Twelve coils end on 24 pins at the rear of a motor winding. Join them as three phases in star, and bring the phases outside to the power lead. Seen from the rear, with the shaft axis as centre and the lead's side up:
- Pins: 0.8 mm across, on 16.8 mm radius, every 15° from 7.5°.
- Frame: bore 36.4 mm, lined with 0.19 mm film, with a notch at the top 11 mm wide.
- Inside: a fixed bearing boss, 19 mm across.
- Power lead: arrives along the shaft's direction, 28.7 mm above the axis. Its four cores, 1.5 mm thick, lie in a square; the lower right one is earth and must go past to the casing. A cover leaves room up to 32.8 mm above the axis.

The current is 1.3 A at peak from a 200 V drive. The winding is potted afterwards. 20,000 a year.

Twenty-four joints by loose wire would be slow and easy to get wrong, so an etched FR4 board, 1 mm thick, does the joining. It is a ring of 35.8 mm with a 21 mm bore: 0.1 mm free inside the film and 1 mm round the boss. The pins enter 1.0 mm holes, with 0.1 mm all round for placing and solder.

The phases leave by a finger in one piece with the ring. It is 8.8 mm wide, passes the frame's notch with 1.1 mm each side, and ends 32 mm above the centre. Three 1.0 mm holes, 4 mm apart, take the phase cores straight on, so they are soldered in the open, away from the pins.

The fourth corner belongs to earth. There the finger is cut away from 21 to 29 mm, leaving a 4.9 mm strip beside the passing core. The finger's corners are rounded 0.8 mm.

The model, in FreeCAD:

```python
"""Connection board. Joins the four coils of each phase in series, and the three phases in a star; the leads run straight into its finger."""

import math
import FreeCAD as App
import Part
from FreeCAD import Vector

PAD_TOP = 21.5
TEETH = 12
PIN_R = 16.8
STAR_D = 35.8
STAR_BORE = 21
STAR_T = 1
STAR_HOLE = 1
FINGER_W, FINGER_TOP, FINGER_R, LEAD_PITCH, LEAD_HOLE = 8.8, 32, 0.8, 4, 1  # its finger takes the leads under the junction cover
EARTH_NOTCH, EARTH_NOTCH_H = (0.5, 21), 8  # the earth core passes the finger here
POWER_AT = 7.2
TOOTH_PITCH = 360 / TEETH
TOOTH_ANGLES = [TOOTH_PITCH * (k + 0.5) for k in range(TEETH)]
PIN_ANGLES = [a + side * TOOTH_PITCH / 4 for a in TOOTH_ANGLES for side in (-1, 1)]
LEAD_HOLES = [(x * LEAD_PITCH / 2, PAD_TOP + POWER_AT + y * LEAD_PITCH / 2) for x, y in ((1, 1), (-1, 1), (-1, -1))]  # U, V, W


def polar(r, angle):
    return (r * math.cos(math.radians(angle)), r * math.sin(math.radians(angle)))


def ring_of(r, angles):
    return [polar(r, a) for a in angles]


def star_outline():
    """A disc with a finger, which stands out through the frame's notch."""
    x = FINGER_W / 2
    root = math.sqrt((STAR_D / 2) ** 2 - x ** 2)  # where the finger leaves the disc
    notch_x, notch_y = EARTH_NOTCH
    points = [
        Vector(x, root, 0),
        Vector(x, notch_y, 0),
        Vector(notch_x, notch_y, 0),
        Vector(notch_x, notch_y + EARTH_NOTCH_H, 0),
        Vector(x, notch_y + EARTH_NOTCH_H, 0),
        Vector(x, FINGER_TOP, 0),
        Vector(-x, FINGER_TOP, 0),
        Vector(-x, root, 0),
    ]
    finger = Part.makePolygon(points)
    rim = Part.Arc(points[-1], Vector(0, -STAR_D / 2, 0), points[0]).toShape()
    return Part.Face(Part.Wire(finger.Edges + [rim]))


def hole(r, x=0, y=0):
    return Part.makeCylinder(r, STAR_T + 2, Vector(x, y, -1))


board = star_outline().extrude(Vector(0, 0, STAR_T))

# the upright edges are the corners of the finger
corners = [e for e in board.Edges if abs(e.CenterOfMass.z - STAR_T / 2) < 0.01]
board = board.makeFillet(FINGER_R, corners)

holes = [hole(STAR_BORE / 2)]
holes += [hole(STAR_HOLE / 2, x, y) for x, y in ring_of(PIN_R, PIN_ANGLES)]
holes += [hole(LEAD_HOLE / 2, x, y) for x, y in LEAD_HOLES]
board = board.cut(holes)

result = board
Part.show(result)
```
